Current from a toy's lithium cell has to get from the cell holder's end wall into the circuit board. One of these parts does it at each end of the cell, so 40,000 are needed a year.

- It lies flat against the wall's inner face. An eyelet with a 2.8 mm body and a 4.2 mm flange clamps it there, 9 mm above the board's top face.
- Below, it passes a slot in the holder's floor, 1.4 mm wide and 1 mm deep from the wall, then a 1.4 mm hole in the 1.6 mm board. It is soldered underneath.
- The eyelet grips 1.4 mm in all, of which the wall is 1.1 mm.
- At the minus end, a coil spring of 5.4 mm outside diameter is soldered to its face.
- Current: up to 1.4 A.

A flat part that is soldered and made in tens of thousands is a stamping. I use 0.3 mm brass C260, which fills the eyelet's grip together with the 1.1 mm wall. It is pierced and blanked in one stroke, then nickel plated. No bend is needed, because the wall stands square to the board.

The head is 6 mm square with 2 mm corners. That gives the 5.4 mm spring a full seat, with 0.3 mm to spare where it comes nearest the edges. The 3 mm hole clears the eyelet's body by 0.1 mm all round.

The leg is 1.2 mm wide, which passes both the slot and the board's hole. It reaches 11.6 mm below the hole's centre: 9 to the board, 1.6 through it and 1 mm left for solder. At 1.4 A its 0.36 mm² carries about 4 A/mm², which is modest for so short a leg.

The part in OpenSCAD (millimetres):

```openscad
// Contact tag, drawn lying flat.
//
// The origin is the centre of the eyelet's hole, 9 mm above the board's top face once fitted.
// Y points up, away from the board; z = 0 is the face toward the cell, and z points to the wall.

$fn = 96;

LEAD_IN = 0.3;
BOARD_T = 1.6;
CELL_Z = 9;
EYELET_D = 2.8;
EYELET_HOLE = EYELET_D + 0.2;
TAG_T = 0.3;
TAG_HEAD_W = 6;
TAG_CORNER = 2;
TAG_LEG_W = 1.2;
TAIL = 1;
TAG_LEG_L = CELL_Z + BOARD_T + TAIL;

module head() {
    offset(r = TAG_CORNER)
        square(TAG_HEAD_W - 2 * TAG_CORNER, center = true);
}

module leg() {
    offset(r = LEAD_IN) offset(delta = -LEAD_IN)
        translate([-TAG_LEG_W / 2, -TAG_LEG_L])
            square([TAG_LEG_W, TAG_LEG_L]);
}

module blank() {
    difference() {
        // Fillets where the leg meets the head
        offset(r = -LEAD_IN) offset(delta = LEAD_IN)
            union() {
                head();
                leg();
            }
        circle(d = EYELET_HOLE);
    }
}

linear_extrude(height = TAG_T)
    blank();
```
